This half of a walking toy's gearbox, 100,000 a year, carries the greased gear train and guides the left leg. From the crankshaft's axis at the toy's mid-plane, three 2 mm gear shafts, ending 13 mm out, lie 8.8 mm forward and 7.6 mm down, 10.7 forward and 3.6 up, and 4.6 forward and 12.3 up; above the last stands a motor, 20 × 15 × 25 mm, from 23.7 mm up, with a round boss at each end, 6 mm below and 10 mm above, and a crank's 6.4 mm journal runs from 11.8 to 17.6 mm out, where its bearing passes through a 9.8 mm hole in the pelvis's side, 15.2 to 17 mm out. The leg slides on a 5 mm guide 32 mm up, at 25.3 to 27.6 mm out, pushing across it with up to 25 N, and a levelling link on a 4 mm guide 16 mm up, at 20.4 to 22.4 mm out; a nut in the toy's back, 9.2 mm down with its pocket ending 23.2 mm behind, needs backing against its screw.

One piece should hold every axis, because gear centres and leg guides then come from the same mould. I use ABS with 1.6 mm walls, split at the mid-plane.

The gear shafts turn in blind 2.1 mm bores, whose ends also limit their float. The crank's journal runs in a bearing 6 mm long. A shelf, two ribs and round seats hold the motor by its own end bosses.

The leg's guide is a post, 7.4 mm thick up to a shoulder and 5 mm beyond, with a pilot for a retaining screw. Its load acts about 14 mm from the wall: 25 N × 14.4 mm on the hollow root gives about 9 MPa. The hollow keeps the moulding from sinking there. The link's shorter post steps to 4 mm.

At the seam, half of a small fork reaches back to 0.3 mm from the nut's pocket. Three bosses take the screws from the other half.

The part in build123d (millimetres):

```python
"""Left gearbox half.

x runs out to the toy's left from its mid-plane, y to its back, z up from the floor; the crankshaft's axis lies at y = 0, z = 105.
"""

import functools
import math
from build123d import *

THIN = 1.6  # wall
DRAFT = 1.0
PLAY = 0.1  # on each side of a running or slip fit
THRUST = 0.05  # at the faces that a load keeps together
PILOT_D = 1.8
BOSS_D = 4.8
SPIGOT = 1.2
PELVIS = [(7.5, 75), (15.2, 86.6), (17, 97), (17, 104), (20.5, 119), (20.5, 124)]
PELVIS_X = PELVIS[3][0]
PACK_BACK = 30.8
DOOR_SCREW_Z = 95.8
NUT_SEAT = 3.6
NUT_POCKET = (4.8, 2.4)  # across the flats, under the least nut of ISO 4032 (4.82), and depth
NUT_FORK, NUT_FORK_NOTCH, NUT_FORK_GAP = 5.6, (3, 1.2), 0.3  # its width, the notch for the screw's tip, and its gap to the pocket
MODULE = 0.5
SHIFT = 0.2
SECOND_TEETH = 33
THIRD_TEETH = 36
OUTPUT_TEETH = 36
CROWN_PINION_TEETH, SECOND_PINION_TEETH, THIRD_PINION_TEETH = 9, 9, 10
TRAIN = [(OUTPUT_TEETH, THIRD_PINION_TEETH, 221), (THIRD_TEETH, SECOND_PINION_TEETH, 100), (SECOND_TEETH, CROWN_PINION_TEETH, 55)]
CRANK_Z = 105
AXES = [(0, CRANK_Z)]
for wheel_teeth, pinion_teeth, bearing in TRAIN:
    centres = MODULE * ((wheel_teeth + pinion_teeth) / 2 + SHIFT)
    AXES.append((AXES[-1][0] + centres * math.cos(math.radians(bearing)), AXES[-1][1] + centres * math.sin(math.radians(bearing))))
MOTOR_Y, MOTOR_Z = AXES[3][0], AXES[3][1] + 11.4
MOTOR_FLATS = 15
MOTOR_LENGTH = 25
SHAFT_D = 2
SHAFT_LENGTH = 26
CRANKSHAFT_D = 3
CASE_X = 12.1
MOTOR_BAY = (MOTOR_Y - 11.8, MOTOR_Y + 11.8, 122, MOTOR_Z + 26.8)  # front, back, bottom and top
CASE = [(-14.2, 85.8), (-4.6, 85.8), (11.8, 98.4), (11.8, 111.5), *((MOTOR_BAY[y], MOTOR_BAY[z]) for y, z in ((1, 2), (1, 3), (0, 3), (0, 2))),
        (-21.8, 113.6), (-21.8, 104), (-20.1, 99.5), (-20.1, 92.6)]
CASE_SCREWS = [(MOTOR_Y + 13.9, 146), (MOTOR_Y - 14.3, 124.5), (5.2, 90.3)]
JOURNAL_D, JOURNAL_START, BEARING_D = 6.4, 11.8, 9.6
CRANK_DISC = (17.6, 19.2)
GUIDE_RISE, GUIDE_D, POST_D = 32, 5, 7.4
LINK_RISE, LINK_GUIDE_D, LINK_POST_D = 16, 4, 5.8
LINK_PLAY = 0.15  # on the diameter, between the crank's journal and its bearing
LINK_X = (20.4, 22.4)
BAR_X = (25.3, 27.6)
LEFT = Plane.YZ


def slope(depth, angle=DRAFT):
    return abs(depth) * math.tan(math.radians(angle))


def both_sides(points):
    """A closed outline from its right half."""
    return [*points, *((-x, y) for x, y in reversed(points) if x)]


def rectangle(u0, u1, v0, v1):
    return [(u0, v0), (u1, v0), (u1, v1), (u0, v1)]


def moved_in(points, by):
    """The outline, anticlockwise, with every side moved inward."""
    corners = [Vector(*p) for p in points]
    if sum(a.cross(b).Z for a, b in zip(corners, corners[1:] + corners[:1])) < 0:
        corners.reverse()
    moved = []
    for before, here, after in zip(corners[-1:] + corners[:-1], corners, corners[1:] + corners[:1]):
        a, b = (Vector(0, 0, 1).cross(way).normalized() for way in (here - before, after - here))
        point = here + (a + b) * (by / (1 + a.dot(b)))
        moved.append((point.X, point.Y))
    return moved


def block(x0, x1, y0, y1, z0, z1):
    return Solid.make_box(x1 - x0, y1 - y0, z1 - z0, Plane((x0, y0, z0)))


def pad(plane, points, start, end, inset=0.0, corner=0.0, edge=0.0, taper=DRAFT):
    """An outline drawn out from start to end, narrowing by taper, with round corners and a round far edge. With inset: the room inside it."""
    with BuildPart() as part:
        with BuildSketch(plane.offset(start)) as sketch:
            Polygon(*moved_in(points, inset), align=None)
            if corner:
                fillet(sketch.vertices(), max(corner - inset, 0.8))
        way = plane.z_dir * math.copysign(1, end - start)
        extrude(amount=abs(end - start) - inset, dir=way)
        along = Axis(plane.origin, way)
        if taper:
            draft(part.faces().sort_by(along)[1:-1], Plane(plane.offset(start).origin, z_dir=way), taper)
        if edge - inset > 0.2:
            fillet(part.faces().sort_by(along)[-1].edges(), edge - inset)
    return part.part


def turned(plane, profile):
    """A profile of (radius, height), closed on the axis and revolved about the plane's normal."""
    points = [(0, profile[0][1])] * bool(profile[0][0]) + list(profile) + [(0, profile[-1][1])] * bool(profile[-1][0])
    section = Face(Wire.make_polygon([plane.from_local_coords((r, 0, h)) for r, h in points]))
    return Solid.revolve(section, 360, Axis(plane.origin, plane.z_dir))


def rod(plane, diameter, start, end, taper=0.0):
    """A round of that diameter at start, narrowing toward end by taper."""
    return turned(plane, [(diameter / 2, start), (diameter / 2 - math.copysign(slope(end - start, taper), taper), end)])


def at(plane, u, v, height=0.0):
    return Plane(plane.from_local_coords((u, v, height)), plane.x_dir, plane.z_dir)


def facing_back(plane):
    return Plane(plane.origin, plane.x_dir, -plane.z_dir)


def boss(joint, length):
    """A screw boss with its tip on the joint, reaching back from it."""
    return turned(joint, [(BOSS_D / 2 - 0.3, 0), (BOSS_D / 2, -0.3), (BOSS_D / 2 + slope(length, 0.5), -length)])


def pilot(joint, depth, diameter=PILOT_D):
    mouth = diameter / 2 + 0.03
    return turned(joint, [(mouth + 0.3, 0), (mouth, -0.4), (mouth - slope(depth, 0.55), -depth)])


DOOR_Y = PACK_BACK - THIN
GUIDE_Z = CRANK_Z + GUIDE_RISE
CASE_JOINTS = [facing_back(at(LEFT, y, z, -SPIGOT)) for y, z in CASE_SCREWS]
MOTOR_PLANE = at(Plane.XY, 0, MOTOR_Y, MOTOR_Z)
GUIDE_END = BAR_X[1] + THRUST
LINK_GUIDE_Z = CRANK_Z + LINK_RISE


def case(inset=0.0):
    return pad(LEFT, CASE, 0, CASE_X, inset, corner=2.4, taper=0.7)


def nut_fork():
    """It backs the nut in the toy's back, so that the screw can't push the nut out of its pocket."""
    end, (wide, deep) = DOOR_Y - NUT_SEAT - NUT_POCKET[1] - NUT_FORK_GAP, NUT_FORK_NOTCH
    prong = [(NUT_FORK / 2, 0), (NUT_FORK / 2, end), (wide / 2, end), (wide / 2, end - deep)]
    return pad(LEFT, [(y, DOOR_SCREW_Z + z) for z, y in both_sides(prong)], 0, THIN)


def motor_notches():
    """Seats for the bosses at both ends of the motor, and the way out for its tags."""
    top = MOTOR_LENGTH - 0.5
    return [rod(MOTOR_PLANE, 6 + THRUST, -3, 1), rod(MOTOR_PLANE, 10 + THRUST, top, top + 4),
            MOTOR_PLANE * block(-1.6, 1.6, -8.6, 8.6, top, top + 4)]


@functools.cache
def case_half():
    """What both halves of the gearbox share, on the +x side."""
    wall = CASE_X - THIN
    guide, link_guide, crank = at(LEFT, 0, GUIDE_Z), at(LEFT, 0, LINK_GUIDE_Z), at(LEFT, 0, CRANK_Z)
    with BuildPart() as part:
        add([case(), nut_fork()])
        add(case(THIN), mode=Mode.SUBTRACT)
        # A shelf under the motor and two ribs against its flat
        add(pad(LEFT, rectangle(MOTOR_Y - 11, MOTOR_Y + 11, MOTOR_Z - 1.3, MOTOR_Z - PLAY), 0, wall + 0.5, taper=-0.5))
        for z in (4, MOTOR_LENGTH - 5):
            add(block(MOTOR_FLATS / 2 + PLAY, wall + 0.5, MOTOR_Y - 11, MOTOR_Y + 11, MOTOR_Z + z - 0.6, MOTOR_Z + z + 0.6))
        add(motor_notches(), mode=Mode.SUBTRACT)
        # Blind bearings of the gear shafts
        for y, z in AXES[1:]:
            add(rod(at(LEFT, y, z), 5, wall + 0.5, SHAFT_LENGTH / 2 + 1.3, DRAFT))
            add(turned(at(LEFT, y, z), [(SHAFT_D / 2 + 0.35, wall), (SHAFT_D / 2 + 0.05, wall + 0.3), (SHAFT_D / 2 + 0.05, SHAFT_LENGTH / 2 + PLAY)]),
                mode=Mode.SUBTRACT)
        # Crank bearing, with a shoulder against the pelvis; its floor centres the crankshaft until the crank is on
        add(turned(crank, [(BEARING_D / 2 + 0.9, wall + 0.5), (BEARING_D / 2 + 0.8, PELVIS_X - 2.1), (BEARING_D / 2, PELVIS_X - 2.1),
                           (BEARING_D / 2, CRANK_DISC[0] - PLAY)]))
        floor, radius = JOURNAL_START - 0.3, CRANKSHAFT_D / 2 + 2 * PLAY
        add([rod(crank, JOURNAL_D + LINK_PLAY, floor, CRANK_DISC[0], -0.55),
             turned(crank, [(radius + 0.3, wall), (radius, wall + 0.3), (radius, floor)])],
            mode=Mode.SUBTRACT)
        # Hollow guide posts for the leg bar and the levelling link
        shoulder = BAR_X[0] - 2.5 * PLAY
        add(turned(guide, [(POST_D / 2 + 0.2, wall + 0.5), (POST_D / 2, shoulder), (GUIDE_D / 2, shoulder), (GUIDE_D / 2 - 0.025, GUIDE_END - 0.3),
                           (GUIDE_D / 2 - 0.3, GUIDE_END)]))
        add([rod(guide, 4.6, wall, shoulder - 4, DRAFT), pilot(guide.offset(GUIDE_END), 9)], mode=Mode.SUBTRACT)
        shoulder, end = LINK_X[0] - 2 * PLAY, LINK_X[1] + 2 * PLAY
        add(turned(link_guide, [(LINK_POST_D / 2 + 0.9, wall + 0.5), (LINK_POST_D / 2, shoulder), (LINK_GUIDE_D / 2, shoulder),
                                (LINK_GUIDE_D / 2, end - 0.4), (LINK_GUIDE_D / 2 - 0.4, end)]))
        add(rod(link_guide, 3.4, wall, shoulder - 1.6, 6), mode=Mode.SUBTRACT)
    return part.part


with BuildPart() as part:
    add(case_half())
    for joint in CASE_JOINTS:
        add([boss(joint, SPIGOT + 0.5), rod(joint, BOSS_D + 1, -SPIGOT, -8.4, DRAFT)])
        add(pilot(joint, 9), mode=Mode.SUBTRACT)

result = part.part
```
